- A welder pulls on this part to turn the drive ring of a chuck; two work opposite each other. 3,000 a year.
- Datum: chuck axis and the ring's back face, in mm. The part lies against that face, on the table side.
- Ring: two M6 tapped holes, 83 out from the axis and 17 either side of the part's centre line, threaded 8.5 deep.
- A retaining ring and a collar under the back face reach radius 72.
- The table lies 14 below the back face. Keep 4 clear of it, even with 200 N leant on the tip.
- The chuck's rim, radius 100, is 5 above the back face.
- Hand pull 111 N, 180 from the axis, in either direction.
- Nothing beyond radius 220. Spatter, gloves.

A flat bar does this job, so I laser-cut it from S235 plate in one thickness with no bends. Thickness is the tight choice. With 200 N on the tip, 8 mm plate sees 20.6 N m at the foot's edge, or 77 MPa, and bends about 0.4 mm from its screws, leaving well over 5 mm to the table. At 10 mm thick the gap starts at 4 mm and any bending breaks the limit. At 5 mm the stress is near 200 MPa, too close to yield.

The bar is 25 mm wide and ends in a full round 195 mm from the axis, so the hand at 180 mm has metal beyond it. The foot widens to 52 mm to take both screws, and its inner edge at 74 mm passes the retaining ring by 2 mm. R4 fillets join foot and bar. The holes are countersunk on the table side, so the M6 heads take nothing from the gap.

The model, in OpenSCAD:

```openscad
// Lever. The chuck's axis is the z axis; z = 0 is the lever's table side,
// and the ring's back face lies at z = lever_t.

$fn = 96;

lever_w = 25;
lever_t = 8;
lever_reach = 195;
foot_x = 83;
foot_w = 18;
foot_fillet = 4;
screw_span = 34;
screw_head = 13.44;
screw_hole = 6.6;
lever_screws = [for (side = [1, -1]) [foot_x, side * screw_span / 2]];
eps = 0.01;

// a bar with a round end
module outline() {
    // fillets in the inner corners between foot and bar
    offset(r = -foot_fillet) offset(delta = foot_fillet) {
        hull()
            for (p = lever_screws)
                translate(p) circle(d = foot_w);
        translate([foot_x, -lever_w / 2])
            square([lever_reach - lever_w / 2 - foot_x, lever_w]);
        translate([lever_reach - lever_w / 2, 0])
            circle(d = lever_w);
    }
}

// through hole with a 90 degree countersink in the underside
module countersunk_hole() {
    translate([0, 0, -eps])
        cylinder(d = screw_hole, h = lever_t + 2 * eps);
    translate([0, 0, -eps])
        cylinder(r1 = screw_head / 2 + eps, r2 = screw_hole / 2,
                 h = (screw_head - screw_hole) / 2 + eps);
}

module lever() {
    difference() {
        linear_extrude(lever_t) outline();
        for (p = lever_screws)
            translate(p) countersunk_hole();
    }
}

lever();
```
